Two of these plates form the frame of a 21 kg helicopter drone, inner faces 60 mm either side of the mast. Positions are mm aft of the mast, then mm above ground. All screws are M3:

- belly rail: -165, -141, -117, -20, 70, 148, 168, 186 at 263
- motor deck: -111, -55, 41, 61 at 389
- boom saddles: 92 and 192, each at 322 and 334
- nose: -169 at 294 and 336
- battery mounts: -159 and 13, each at 306 and 342

An M6 switch sits at 168, 296. A gear 127.5 mm across, on the mast axis between heights 357 and 381, comes in from above with the deck. The nose's back is at -180.

Peak rotor torque is 33 N m. Each side carries a 2.45 kg pack centred 70 mm outboard, at 7 g on landing. Outdoor use; 200 a year.

Every fixing lies in one plane, so this is a flat plate: 2 mm 7075, laser-cut and anodised, the same piece on both sides.

Rotor torque reaches the two plates as opposed fore-and-aft forces of 33/0.122 = 270 N. Four deck screws share that, 68 N each, or about 11 MPa of bearing in 2 mm sheet.

The gear's radius is 63.75 mm and the plate starts at 60, so the gear cuts through the plate over 21.5 mm each way from the mast. A notch 26 mm each way, open at the top and down to 354, lets it drop in with 3 mm below it. The notch's inner edges are √(60² + 26²) = 65.4 mm from the mast axis, so the teeth pass them with 1.6 mm to spare, and the rounded lower corners with about 1.5 mm.

Five windows with 8 mm corners save weight between the screw rows; 16 mm of plate stays between the notch and the window below it. The front edge stops at -178, clear of the nose. Screw holes are 3.4 mm, and the switch gets 6.4.

CAD program (CadQuery, mm):

```python
"""Side plate. x runs aft and y up."""

import cadquery as cq

SIDES = (1, -1)
CLEAR = {2.5: 2.9, 3: 3.4, 4: 4.5, 5: 5.5}  # ISO 273 medium
DECK_Z = 396
DECK_SCREW_DROP = 7
GEAR_Z = 369
GEAR_W = 24
FRAME_Z = 258
PLATE_T = 2
NOTCH_Y, NOTCH_Z = 26, GEAR_Z - GEAR_W / 2 - 3  # the gear passes here, so the drive lifts out of the frame as one unit
SIDE_OUTLINE = [(-178, FRAME_Z), (204, FRAME_Z), (204, 346), (110, 346), (76, DECK_Z),
                (NOTCH_Y, DECK_Z), (NOTCH_Y, NOTCH_Z), (-NOTCH_Y, NOTCH_Z), (-NOTCH_Y, DECK_Z), (-130, DECK_Z), (-178, 352)]
SIDE_WINDOWS = [(-150, -128, 282, 340), (-118, -56, 282, 376), (-44, -8, 282, 338), (34, 76, 282, 334), (108, 144, 282, 330)]
RAIL = 10
RAIL_SCREW_Y = (-165, -141, -117, -20, 70, 148, 168, 186)
DECK_SCREW_Y = (-111, -55, 41, 61)
SWITCH_Y, SWITCH_Z, SWITCH_D = 168, 296, 6
BOOM_Z = 340
SADDLE_Y = (92, 192)
SADDLE_SCREW_Z = (-6, -18)
PACK_Y = -73
MOUNT_Y = (-86, 86)
MOUNT_PITCH = 36
MOUNT_Z = 324
NOSE_EAR_Y, NOSE_EAR_Z = -169, (294, 336)

screws = [*[(y, FRAME_Z + RAIL / 2) for y in RAIL_SCREW_Y], *[(y, DECK_Z - DECK_SCREW_DROP) for y in DECK_SCREW_Y], *[(y, BOOM_Z + z) for y in SADDLE_Y for z in SADDLE_SCREW_Z],
          *[(NOSE_EAR_Y, z) for z in NOSE_EAR_Z], *[(PACK_Y + y, MOUNT_Z + s * MOUNT_PITCH / 2) for y in MOUNT_Y for s in SIDES]]

part = cq.Workplane("XY").polyline(SIDE_OUTLINE).close().extrude(PLATE_T).edges("|Z").fillet(5)
for y0, y1, z0, z1 in SIDE_WINDOWS:
    window = (
        cq.Workplane("XY")
        .center((y0 + y1) / 2, (z0 + z1) / 2)
        .rect(y1 - y0, z1 - z0)
        .extrude(PLATE_T)
        .edges("|Z")
        .fillet(8)
    )
    part = part.cut(window)

part = part.cut(cq.Workplane("XY").pushPoints(screws).circle(CLEAR[3] / 2).extrude(PLATE_T))
part = part.cut(cq.Workplane("XY").center(SWITCH_Y, SWITCH_Z).circle(SWITCH_D / 2 + 0.2).extrude(PLATE_T))

result = part
```
